An energy chain, 130 mm wide and 64 high, lays itself down beside a 4 m track as the carriage moves. Keep its lower run straight and off the floor. Measure x from the track's near end, y from its centreline and z from the floor.

The chain's middle is at y −495. Guide it from x 750; nearer than that it may lie free. It ends at two M6 screws at x 2,230, y −495 ±25, and a connector box has two more at x 2,288. Supply cables come to that box from the far end, x 3,800, and need the same protection.

The track's floor plates are 12 mm high, reach out to y −462 and come every 865 mm from x 340. Their nuts reach y −390. Two anchored brackets stand with their inner faces at y −590, with M6 holes at x 735, 795, 2,495 and 2,555, z 50. The carriage passes at z 204. 100 a year, among chips and boots.

A U-shaped channel guides the chain and takes a boot. I fold it from 3 mm S235, 190 mm wide outside. That leaves 27 mm on each side of the chain, and puts one wall against the brackets and the other 10 mm from the nuts.

The channel's inner side rests on the track's own floor plates, so its underside is 12 mm up. The screws of chain and connector box come from below, and that gap is room for their heads. The walls are 73 mm high and end about 4 mm above the chain lying in it, so a link can't climb out, and they stay far below the carriage.

It runs from x 700 to 3,820 in one piece, so there is no joint for a link to catch on, and the part behind the connector box shelters the supply cables. Four holes in the outer wall meet the brackets. The long edges are brushed before powder coating, because hands reach in here.

The part in CadQuery (millimetres):

```python
"""Chain tray. Its origin lies on the floor at the track's x 700, y -495; the axes run as the track's do."""

import cadquery as cq

CLEARANCE = {3: 3.4, 4: 4.5, 5: 5.5, 6: 6.6, 8: 9, 10: 11, 12: 13.5, 16: 17.5, 20: 22}  # ISO 273 medium
EDGE_BREAK = 0.3
FLOOR_T = 12
LINK_H = 64
TRAY_X, TRAY_L, TRAY_W, TRAY_H, TRAY_T, TRAY_BRACKET_X = 700, 3120, 190, 73, 3, (765, 2525)
TRAY_FLOOR = FLOOR_T + TRAY_T
FIXED_PIN = (2180, TRAY_FLOOR + LINK_H / 2 + 2)


def bend_radius(t):
    return t if t < 3 else t + 1


CHAIN_END_SCREWS, SUPPLY_X = (50, 50), FIXED_PIN[0] + 108  # behind the pivot, and across
TRAY_SIDE_HOLES = [(x - TRAY_X + dx, 50) for x in TRAY_BRACKET_X for dx in (-30, 30)]
TRAY_FLOOR_HOLES = [
    (x - TRAY_X, y)
    for x in (FIXED_PIN[0] + CHAIN_END_SCREWS[0], SUPPLY_X)
    for y in (-CHAIN_END_SCREWS[1] / 2, CHAIN_END_SCREWS[1] / 2)
]


def chain_tray_blank():
    inside = (
        cq.Workplane("XY", origin=(0, 0, TRAY_FLOOR))
        .box(TRAY_L, TRAY_W - 2 * TRAY_T, TRAY_H - TRAY_T, centered=(False, True, False))
        .edges("|X and <Z")
        .fillet(bend_radius(TRAY_T))
    )
    side_holes = (
        cq.Workplane("XZ", origin=(0, TRAY_T - TRAY_W / 2, 0))
        .pushPoints(TRAY_SIDE_HOLES)
        .circle(CLEARANCE[6] / 2)
        .extrude(TRAY_T)
    )
    floor_holes = (
        cq.Workplane("XY", origin=(0, 0, FLOOR_T))
        .pushPoints(TRAY_FLOOR_HOLES)
        .circle(CLEARANCE[6] / 2)
        .extrude(TRAY_T)
    )
    return (
        cq.Workplane("XY", origin=(0, 0, FLOOR_T))
        .box(TRAY_L, TRAY_W, TRAY_H, centered=(False, True, False))
        .edges("|X and <Z")
        .fillet(bend_radius(TRAY_T) + TRAY_T)
        .cut(inside)
        .cut(side_holes)
        .cut(floor_holes)
    )


blank = chain_tray_blank()

# the long top edges and the end profiles, but not the short edges across the sheet
result = blank.edges("(|X and >Z) or ((<X or >X) and (not >Z))").chamfer(EDGE_BREAK)
```
